Design the body that holds a tiny linear servo's drive on its circuit board. Datum: middle of the board's top face; X along the screw, Y towards the motor, Z up; millimetres.

- Screw axis: Y −2.05, Z 3.0. Ball bearing 3 x 1 at X −9.4 to −8.4, a collar turning outside it, 1.6 across to X −10.0 and 1.9 beyond. Bush 2.0 across, 1.25 long, its 2.5 flange seated at X 9.1.
- Slider: foot 5.6 long, 3.09 wide, top at Z 1.85, travelling ±4.55 about X 0; body 2.54 across; tab 4.5 x 0.9, leaving upward. A wiper sprung under the foot reaches about 0.35 below the board's top face until the board is on.
- Motor: 4.0 across, X −4.2 to 7.8, Y 2.25, Z 3.0, inserted from behind with a 2.35 pinion on. Centres 4.25 to 4.41.
- Board: 0.6 thick; thread-forming screws 0.9 x 2.5 from below. Holes: 1.1 at (±7.7, −4.85), (−1.9, 5.3), (7.3, 4.8); 0.75 at (−6.45, −4.1); slot 1.3 x 1.0 at (7.6, 2.25).

Thrust is 0.98 N both ways, in damp air. 100,000 a year, no adjusting.

Gear centres without adjustment call for one piece, so bearing, bush and motor all sit in a single PA6 moulding. Nylon also gives enough for snap and press fits.

The screw housing is 4.5 mm wide and high. Its cavity is 1.9 mm high, 0.05 mm over the slider's foot, and 15.7 mm long, so the end walls stop the slider about 0.47 mm beyond its travel. The tab's slot is 1.1 mm wide.

The bearing drops into a pocket from above, past lips 2.92 mm apart. The bush's seat is 1.95 mm, 0.05 mm tight. Two hoops, about 0.6 mm thick and also 0.05 mm tight, pull the motor into a trough. Nylon relaxes, and grows in damp air, so a drop of glue in the gap under each hoop's crown keeps the motor from walking out. The trough ends in a stop with a 2.7 mm notch, which lets the pinion through.

Four lugs with 0.7 mm pilot holes take thread-forming screws through the board. Two dowels, 0.7 and 0.95 mm, place the frame in the hole and the slot. They are 0.55 mm long.

CAD program (build123d, mm):

```python
"""Frame."""

from math import radians, tan
from build123d import *

BOARD_W = 16.9
DOWEL, DOWEL_D, SLOT_DOWEL, SLOT_DOWEL_D = (-6.45, -4.1), 0.7, (7.6, 2.25), 0.95  # two dowels of the frame, in a hole and a slot
DOWEL_L = 0.55
DOWELS = [(DOWEL, DOWEL_D), (SLOT_DOWEL, SLOT_DOWEL_D)]
MODULE = 0.2
PINION_TEETH = 9
GEAR_TEETH = 34
PINION_D = 2.35
CENTRES = MODULE * (PINION_TEETH + GEAR_TEETH) / 2
SCREW_Y, AXIS_Z = -2.05, 3.0
MOTOR_Y = SCREW_Y + CENTRES
LEAD_IN = 0.1
BUSH_BITE, HOOP_BITE, BEARING_BITE = 0.05, 0.05, 0.02  # of the seats in the frame
DRAFT, SHUT_DRAFT = 1, 3  # the second where core and cavity shut on each other
HOUSING_X0, HOUSING_X1, HOUSING_W, HOUSING_H = -9.9, 9.2, 4.5, 4.5
SHOULDER_R, END_R = 1.5, 0.4
SLOT_L, SLOT_W, SLOT_R = 15.5, 1.1, 0.2
CAVITY_L, CAVITY_W, CAVITY_H, CHANNEL_D, CAVITY_R = 15.7, 3.3, 1.9, 2.7, 0.05
BEARING_X = -9.4
THROAT_W, THROAT_H, FLARE, POCKET_END_PLAY = 2.92, 0.6, 4, 0.03  # the lips over the bearing, and the flared mouth above them
END_HOLE_D, BUSH_X = 2.0, 9.1
HOOPS = [(-2.0, 0.6), (5.2, 6.7)]
HOOP_T, BRIDGE_W, BRIDGE_RISE, BRIDGE_SLOPE = 0.6, 1.4, 0.1, 15
LUG_R, LUG_H, LUG_EDGE_R, LUG_BLEND, LUG_END_BLEND, PILOT_D = 1.05, 2.0, 0.3, 1.0, 0.5, 0.7
FRONT_LUG_X, FRONT_LUG_Y = 7.7, -4.85
FRONT_LUGS = [(side * FRONT_LUG_X, FRONT_LUG_Y) for side in (-1, 1)]
REAR_LUGS = [(-1.9, 5.3), (7.3, 4.8)]
LUGS = FRONT_LUGS + REAR_LUGS
CRADLE_X0, CRADLE_X1, NOTCH_D = -3.0, 8.4, PINION_D + 0.35  # the pinion passes through the notch in the motor's stop
NIB_X, NIB_W, NIB_OUT, NIB_H = 0.2, 0.7, 0.1, 0.8
FIX_D = 0.9
FIX_PITCH = 0.225
TIP_X = -11.9
SCREW_L = 23.0
BEARING_D = 3.0
BEARING_W = 1.0
END_X = TIP_X + SCREW_L
BUSH_D = 2.0
FLANGE_D = 2.5
TAB_TOP = 6.6
MOTOR_D = 4.0
MOTOR_L = 12.0
MOTOR_X = -4.2
TROUGH_R = MOTOR_D / 2
BASE = (Align.CENTER, Align.CENTER, Align.MIN)
STANDING, HANGING, ONWARD = (Align.CENTER, Align.MIN), (Align.CENTER, Align.MAX), (Align.MIN, Align.CENTER)


def wedge(x0, x1, draft):
    """All that lies between two drafted planes, which stand on the board at x0 and x1."""
    with BuildPart() as slab:
        with BuildSketch(Plane.XZ):
            with Locations(((x0 + x1) / 2, 0)):
                Trapezoid(x1 - x0, TAB_TOP, 90 - draft, align=STANDING)
        extrude(amount=BOARD_W, both=True)
    return slab.part


def arch(radius, bridge_w, x0, x1):
    """A hoop's outside or inside: a round arch over the motor, with a low bridge on its crown."""
    crown = radius + BRIDGE_RISE
    with BuildPart() as hoop:
        with BuildSketch(Plane.YZ.offset(x0)):
            with Locations((MOTOR_Y, AXIS_Z)):
                Circle(radius)
                Rectangle(2 * radius, AXIS_Z, align=HANGING)
                Trapezoid(bridge_w + 2 * crown * tan(radians(BRIDGE_SLOPE)), crown, 90 - BRIDGE_SLOPE, align=STANDING)
        extrude(amount=x1 - x0)
        add(wedge(x0, x1, SHUT_DRAFT), mode=Mode.INTERSECT)
    return hoop.part


def hoop_room(x0, x1):
    """The room under a hoop, open downward through the cradle. The bridge stretches, and the hoop draws the motor into the trough."""
    return arch((MOTOR_D - HOOP_BITE) / 2, BRIDGE_W - HOOP_T, x0, x1)


def slider_room():
    """The cavity that guides the slider's foot, the channel for its body and the slot for its tab. Its end walls are the stops."""
    with BuildPart() as room:
        with BuildSketch(Plane.YZ) as section:
            with Locations((SCREW_Y, 0)):
                Trapezoid(CAVITY_W, CAVITY_H, 90 - DRAFT, align=STANDING)
                Rectangle(CHANNEL_D, AXIS_Z, align=STANDING)
            fillet(section.vertices().group_by(Axis.Y)[1], CAVITY_R)
            with Locations((SCREW_Y, AXIS_Z)):
                Circle(CHANNEL_D / 2)
        extrude(amount=CAVITY_L / 2, both=True)
        add(wedge(-CAVITY_L / 2, CAVITY_L / 2, DRAFT), mode=Mode.INTERSECT)
        with BuildSketch(Plane.XY.offset(AXIS_Z)):
            with Locations((0, SCREW_Y)):
                RectangleRounded(SLOT_L, SLOT_W, SLOT_R)
        extrude(amount=HOUSING_H - AXIS_Z)
    return room.part


def end_holes():
    """The screw's hole at the collar end; the bush's seat, with a lead-in and a spot face for its flange, at the gear end."""
    seat = BUSH_D - BUSH_BITE
    with BuildPart() as holes:
        for diameter, x0, x1 in ((END_HOLE_D, HOUSING_X0, 0), (seat, 0, BUSH_X), (FLANGE_D + LEAD_IN, BUSH_X, HOUSING_X1)):
            with BuildSketch(Plane.YZ.offset(x0)):
                with Locations((SCREW_Y, AXIS_Z)):
                    Circle(diameter / 2)
            extrude(amount=x1 - x0)
        with Locations(Location((BUSH_X - LEAD_IN, SCREW_Y, AXIS_Z), (0, 90, 0))):
            Cone(seat / 2, seat / 2 + LEAD_IN, LEAD_IN, align=BASE)
        add(slider_room(), mode=Mode.SUBTRACT)
    return holes.part


def pilot_holes():
    """For the frame screws, countersunk from below."""
    with BuildPart() as holes:
        with Locations(*LUGS):
            Cylinder(PILOT_D / 2, LUG_H, align=BASE)
            Cone(FIX_D / 2 + LEAD_IN / 2, PILOT_D / 2, FIX_PITCH, align=BASE)
    return holes.part


def front_lugs():
    """Both lugs with their blends, on a web that lies inside the housing's front wall."""
    web_y = SCREW_Y - HOUSING_W / 2 + LEAD_IN / 2
    with BuildPart() as lugs:
        with BuildSketch() as plan:
            with Locations((HOUSING_X0 + END_R, web_y)):
                Rectangle(FRONT_LUG_X + LUG_R - HOUSING_X0 - END_R, LUG_R, align=Align.MIN)
            for (x, y), outward in zip(FRONT_LUGS, (Align.MAX, Align.MIN)):
                with Locations((x, y)):
                    Circle(LUG_R)
                    Rectangle(LUG_R, LUG_R, align=(outward, Align.MIN))
            _, end_root, *roots = plan.vertices().filter_by_position(Axis.Y, web_y - LEAD_IN, web_y + LEAD_IN).sort_by(Axis.X)
            fillet(roots[:2], LUG_BLEND)
            fillet(plan.vertices().sort_by_distance(end_root)[0], LUG_END_BLEND)
        extrude(amount=LUG_H)
        fillet(lugs.edges().group_by(Axis.Z)[-1], LUG_EDGE_R)
    return lugs.part


def rear_lugs():
    with BuildPart() as lugs:
        with BuildSketch():
            with Locations(*REAR_LUGS):
                Circle(LUG_R)
                Rectangle(2 * LUG_R, LUG_R, align=HANGING)
        extrude(amount=LUG_H)
        fillet(lugs.edges().group_by(Axis.Z)[-1], LUG_EDGE_R)
    return lugs.part


with BuildPart() as frame:
    # Screw housing
    with BuildSketch():
        with Locations(((HOUSING_X0 + HOUSING_X1) / 2, SCREW_Y)):
            Rectangle(HOUSING_X1 - HOUSING_X0, HOUSING_W)
    extrude(amount=HOUSING_H, taper=DRAFT)
    fillet(frame.edges().group_by(Axis.Z)[-1].filter_by(Axis.X), SHOULDER_R)
    ends = frame.faces().sort_by(Axis.X)
    fillet([edge for end in (ends[0], ends[-1]) for edge in end.edges() if edge.center().Z > END_R], END_R)
    # Lugs
    add(front_lugs())
    add(rear_lugs())
    # Cradle; its trough ends in a stop for the motor, notched for the pinion
    with BuildSketch():
        with Locations((CRADLE_X0, SCREW_Y)):
            Rectangle(CRADLE_X1 - CRADLE_X0, CENTRES + TROUGH_R + HOOP_T, align=Align.MIN)
    extrude(amount=LUG_H)
    for diameter, length in ((MOTOR_D, MOTOR_L), (NOTCH_D, END_X - MOTOR_X)):
        with BuildSketch(Plane.YZ.offset(MOTOR_X)):
            with Locations((MOTOR_Y, AXIS_Z)):
                Circle(diameter / 2)
        extrude(amount=length, mode=Mode.SUBTRACT)
    # Nib at the foot of the front wall
    with BuildSketch():
        with Locations((NIB_X, SCREW_Y - HOUSING_W / 2)):
            Ellipse(NIB_W / 2, NIB_OUT)
    extrude(amount=NIB_H)
    # Hoops
    for x0, x1 in HOOPS:
        add(arch(TROUGH_R + HOOP_T, BRIDGE_W, x0, x1))
        add(hoop_room(x0, x1), mode=Mode.SUBTRACT)
    # Room for slider and screw
    add(slider_room(), mode=Mode.SUBTRACT)
    add(end_holes(), mode=Mode.SUBTRACT)
    # Bearing pocket: the bearing is pushed down through the flared mouth, and two lips close over its middle
    with BuildSketch(Plane.YZ.offset(BEARING_X)):
        with Locations((SCREW_Y, AXIS_Z)):
            Circle((BEARING_D - BEARING_BITE) / 2)
            Rectangle(THROAT_W, BEARING_D, align=STANDING)
    extrude(amount=BEARING_W + POCKET_END_PLAY, mode=Mode.SUBTRACT)
    with BuildSketch(Plane.XY.offset(AXIS_Z + THROAT_H)):
        with Locations((BEARING_X, SCREW_Y)):
            Rectangle(BEARING_W + POCKET_END_PLAY, THROAT_W, align=ONWARD)
    extrude(amount=BEARING_D / 2, taper=-FLARE, mode=Mode.SUBTRACT)
    add(pilot_holes(), mode=Mode.SUBTRACT)
    # Dowels: they enter the board before the wiper touches it
    for place, diameter in DOWELS:
        with Locations((*place, -DOWEL_L)):
            Cylinder(diameter / 2, DOWEL_L, align=BASE)
    chamfer(frame.edges().group_by(Axis.Z)[0], 1.5 * LEAD_IN)

result = frame.part
```
